Design the robot-side half of a small mecanum wheel's hub; it takes the drive and closes the wheel. z runs along the axle from the wheel's middle toward the robot.

- Drive: a tapered hexagon, 12 mm across flats at z = 12.7 and 11 mm at z = 0, corners rounded 0.8 mm. Behind it is a round base 17.7 mm across, its face at z = 12.7. Torque 0.44 N m.
- Nine roller pins, 2 mm thick and 32 mm long, cross z = 0 at 24 mm radius, every 40 degrees from 0. As z rises they lean 45 degrees counter-clockwise, seen from the robot. The other half already grips them.
- Rollers are 27.4 mm long and need end play; the other half stops them 14 mm along the pin from z = 0. Up to 84 N falls on one roller.
- The other half has three spigots, 5.0 mm across at z = 0 and 4.8 mm at the tip, 5.5 mm long, at 11.6 mm radius from 0 degrees, piloted for 2.2 x 9.5 mm tapping screws with 4.2 mm heads.
- The rolling radius is 30 mm; the body begins at z = 17.5.
- Quantity: 4,000 a year.

This half must drop over nine pin ends at once, so it gets the loose fit: pockets 2.15 mm wide with flared mouths, open toward the other half. That opening also lets the mould draw straight, in ABS.

The hexagonal socket is 0.15 mm wider than the drive and has a cone at its mouth to find it. The stall torque spreads over six half-flats about 2.9 mm wide and 12 mm long, which peaks at a little over 2 MPa. A round boss, 16 mm across, surrounds the socket.

The middle of the face is sunk to z = 12.5, which leaves 0.2 mm to the drive's base. A 2 mm web there joins the socket to the drum, and the drum runs into a 2 mm flange with nine lugs, braced by gussets because one lug can take nearly all of the 84 N. Their faces stand 28 mm from the other half's, for 0.6 mm of roller play.

Three sockets 5.5 mm deep take the spigots with 0.1 mm of play. Above each is a 2 mm floor for the screw and a 4.6 mm well that sinks its head.

CAD program (FreeCAD, mm):

```python
"""Inner hub A."""

import math
import FreeCAD as App
import Part
from FreeCAD import Vector

TRACK = 112
WHEEL_R, WHEEL_W = 30, 28
ROLLERS, ROLLER_ANGLE = 9, 45
ROLLER_R = 6
ROLLER_PITCH_R = WHEEL_R - ROLLER_R
PIN_D, PIN_L, PIN_PLAY = 2, 32, 0.15                        # cold-drawn wire
PIN_FLARE = 0.5
LUG_GAP = 28                                                # between a roller's two lugs
HUB_R, HUB_FACE_R, HUB_WALL, DRUM_R = 28.4, 25.8, 2, 17.2
HUB_FACE = WHEEL_W / 2
FLANGE_Z = HUB_FACE - HUB_WALL
RECESS_R, RECESS_Z = 15.2, 12.5                             # the inner hub's sunk face
HEX_BOSS_R = 8                                              # round the inner hub's socket
HUB_SCREWS, HUB_SCREW_R = 3, 11.6
HUB_BOSS_D, HUB_SPIGOT = 4.8, 5.5                           # the spigots guide the hubs together before the pins enter
HUB_SCREW_Z = HUB_SPIGOT + HUB_WALL
HUB_ROOT_R = HUB_WALL / 2                                   # where the drum and the socket meet the flange and the web
GUSSET_ANGLE, GUSSET_T = 32.5, 1                            # from a roller to the web behind its lug
COUPLER_STEP = 43.3
COUPLER_END = TRACK / 2
HEX_ROOT, HEX_TIP, HEX_PLAY = 12, 11, 0.15                  # across flats
DRAFT = 1


def outline(corners):
    """A closed wire through corners of (point, rounding)."""
    spans = []
    for i, (point, rounding) in enumerate(corners):
        if not rounding:
            spans.append([point])
            continue
        back = (corners[i - 1][0] - point).normalize()
        ahead = (corners[(i + 1) % len(corners)][0] - point).normalize()
        half = back.getAngle(ahead) / 2
        reach = rounding / math.tan(half)
        middle = point + (back + ahead).normalize() * (rounding / math.sin(half) - rounding)
        spans.append([point + back * reach, middle, point + ahead * reach])
    edges = []
    for i, span in enumerate(spans):
        edges.append(Part.LineSegment(spans[i - 1][-1], span[0]).toShape())
        if len(span) == 3:
            edges.append(Part.Arc(*span).toShape())
    return Part.Wire(edges)


def rectangle(x, y, length, width, z):
    """A level rectangle from its low corner."""
    return Part.makePolygon([
        Vector(x, y, z), Vector(x + length, y, z), Vector(x + length, y + width, z),
        Vector(x, y + width, z), Vector(x, y, z)])


def around(shape, count, start=0):
    """Copies of a shape, evenly turned about z."""
    return [shape.rotated(Vector(0, 0, 0), Vector(0, 0, 1), start + k * 360 / count) for k in range(count)]


def post(d, tip, root, draft=DRAFT):
    """A round boss or core pin, d across at its tip and growing toward its root."""
    wide = d + 2 * abs(root - tip) * math.tan(math.radians(draft))
    return turned([(0, tip), (d / 2, tip), (wide / 2, root), (0, root)])


def rib(length, width, tip, root, draft=DRAFT):
    """A wall, length by width at its tip and growing toward its root."""
    grow = 2 * abs(root - tip) * math.tan(math.radians(draft))
    sections = [rectangle(-(length + g) / 2, -(width + g) / 2, length + g, width + g, z)
                for g, z in ((0, tip), (grow, root))]
    return Part.makeLoft(sections, True, True)


def turned(profile):
    """A profile of (radius, z) revolved about z; a third number rounds that corner."""
    corners = [(Vector(c[0], 0, c[1]), c[2] if len(c) == 3 else 0) for c in profile]
    return Part.Face(outline(corners)).revolve(Vector(0, 0, 0), Vector(0, 0, 1), 360)


def bore(d, mouth, floor, lead=0.3):
    """A straight hole with a lead-in at its mouth."""
    way = math.copysign(lead, floor - mouth)
    return turned([(0, mouth), (d / 2 + lead, mouth), (d / 2, mouth + way), (d / 2, floor), (0, floor)])


def flare(length, width, mouth, lead):
    """The lead-in of a pocket that is length by width and opens downward at z = mouth."""
    return rib(length, width, mouth + 2 * lead, mouth - lead, math.degrees(math.atan(0.5)))


def hexagon(grow, root, tip):
    """The coupler's tapered drive, grow wider across its flats."""
    sections = []
    for across, z in ((HEX_ROOT, root), (HEX_TIP, tip)):
        r = (across + grow) / 2 / math.cos(math.radians(30))
        angles = [math.radians(30 + 60 * k) for k in range(6)]
        sections.append(outline([(Vector(r * math.cos(a), r * math.sin(a), z), 0.8 + grow / 2) for a in angles]))
    return Part.makeLoft(sections, True, True)


def roller_place(k, hand):
    """Roller k, with its own z along its pin."""
    turn = App.Placement(Vector(0, 0, 0), App.Rotation(Vector(0, 0, 1), k * 360 / ROLLERS))
    return turn * App.Placement(Vector(ROLLER_PITCH_R, 0, 0), App.Rotation(Vector(1, 0, 0), -hand * ROLLER_ANGLE))


def at_hub_screws(shape):
    return around(shape.translated(Vector(HUB_SCREW_R, 0, 0)), HUB_SCREWS)


def lug_ring(play):
    """The flange and its nine lugs. Each pin's pocket is play wider than the pin, and flares toward the other hub, which traps it."""
    face = LUG_GAP / 2 * math.sqrt(2) - FLANGE_Z            # where a lug's slanted face meets the flange
    nose, tip = 8.4, (PIN_L + PIN_PLAY * 2) / 2
    half = (PIN_D + play) / 2

    lug = Part.makeLoft([
        rectangle(inner, start, 10, end - start, z)
        for z, inner, start, end in ((nose, 21.6, face + FLANGE_Z - nose, 13.6), (FLANGE_Z, 21.2, face, 16.6))
    ], True, True)
    lug = lug.common(turned([(0, nose), (HUB_R - 0.1, nose), (HUB_R, FLANGE_Z), (0, FLANGE_Z)]))

    # clears the roller's end
    notch = Part.Face(outline([
        (Vector(x, y, FLANGE_Z), rounding)
        for x, y, rounding in ((19.6, 4.2, 2), (25.4, 4.2, 0), (29.4, -5, 0), (32, face, 0), (19.6, face, 0))
    ])).extrude(Vector(0, 0, HUB_WALL))

    place = roller_place(0, 1).toMatrix()
    pocket = Part.makeCylinder(half, tip).transformed(place)
    pin_end = Part.Face(Part.Wire(Part.makeCircle(half, Vector(0, 0, tip)))).transformed(place)
    pocket = pocket.fuse(pin_end.extrude(Vector(0, 0, -6)))
    end = tip / math.sqrt(2)
    slot = Part.Face(Part.makePolygon([
        Vector(ROLLER_PITCH_R - half, y, z)
        for y, z in ((0, 0), (0, -6), (end, end - 6), (end, end), (0, 0))]))
    pocket = pocket.fuse(slot.extrude(Vector(2 * half, 0, 0)))
    lead_in = flare(2 * half - 0.2, 4, nose + 0.2, PIN_FLARE)
    pocket = pocket.fuse(lead_in.translated(Vector(ROLLER_PITCH_R, end + half / math.sqrt(2) - 2.1, 0)))

    # ties the lug's tab to the drum
    gusset = Part.Face(Part.makePolygon([
        Vector(x, -GUSSET_T, z)
        for x, z in ((DRUM_R - 1, 4.5), (25.8, 9.4), (25.8, FLANGE_Z), (DRUM_R - 1, FLANGE_Z), (DRUM_R - 1, 4.5))
    ])).extrude(Vector(0, 2 * GUSSET_T, 0))
    gusset = gusset.common(rib(HUB_R, GUSSET_T, 4, FLANGE_Z + 1).translated(Vector(HUB_R / 2, 0, 0)))

    ring = turned([(DRUM_R - 1, FLANGE_Z), (HUB_R, FLANGE_Z), (HUB_R, FLANGE_Z + 0.2), (HUB_FACE_R, HUB_FACE), (DRUM_R - 1, HUB_FACE)])
    ring = ring.multiFuse(around(lug, ROLLERS)).removeSplitter()
    ring = ring.multiFuse(around(gusset, ROLLERS, GUSSET_ANGLE)).removeSplitter()
    ring = ring.cut(around(notch, ROLLERS))
    return ring.cut(around(pocket, ROLLERS)).removeSplitter()


def drum(*middle):
    """The drum, rounded into the flange, and what it encloses. middle: the section's underside from the axis out to the drum."""
    root = DRUM_R + 1.5 * HUB_ROOT_R
    return turned([(0, 0), *middle, (DRUM_R - HUB_WALL + 0.2, 0), (DRUM_R - 0.2, 0), (DRUM_R, FLANGE_Z, HUB_ROOT_R), (root, FLANGE_Z), (root, HUB_FACE), (0, HUB_FACE)])


p = lug_ring(PIN_PLAY)
p = p.fuse(drum((HEX_BOSS_R, 0), (HEX_BOSS_R + 0.2, RECESS_Z - HUB_WALL, HUB_ROOT_R), (DRUM_R - HUB_WALL, RECESS_Z - HUB_WALL, HUB_ROOT_R))).removeSplitter()
p = p.multiFuse(at_hub_screws(post(7.8, 0, RECESS_Z))).removeSplitter()
p = p.multiFuse(at_hub_screws(rib(9, 4.6, 0, RECESS_Z))).removeSplitter()
p = p.cut(at_hub_screws(post(4.6, HUB_SCREW_Z, HUB_FACE)))
p = p.cut(at_hub_screws(post(HUB_BOSS_D + 0.12, HUB_SPIGOT, 0)))
p = p.cut(at_hub_screws(bore(HUB_BOSS_D + 0.1, 0, 1, 0.5)))
p = p.cut(at_hub_screws(Part.makeCylinder(1.2, HUB_FACE)))
p = p.cut(turned([(0, RECESS_Z), (RECESS_R - 0.5, RECESS_Z), (RECESS_R + 1, HUB_FACE), (0, HUB_FACE)]))
p = p.cut(hexagon(HEX_PLAY, COUPLER_END - COUPLER_STEP, 0))
p = p.cut(bore(HEX_ROOT - 2, RECESS_Z, RECESS_Z - 2, 1.5))

result = p.removeSplitter()
Part.show(result)
```
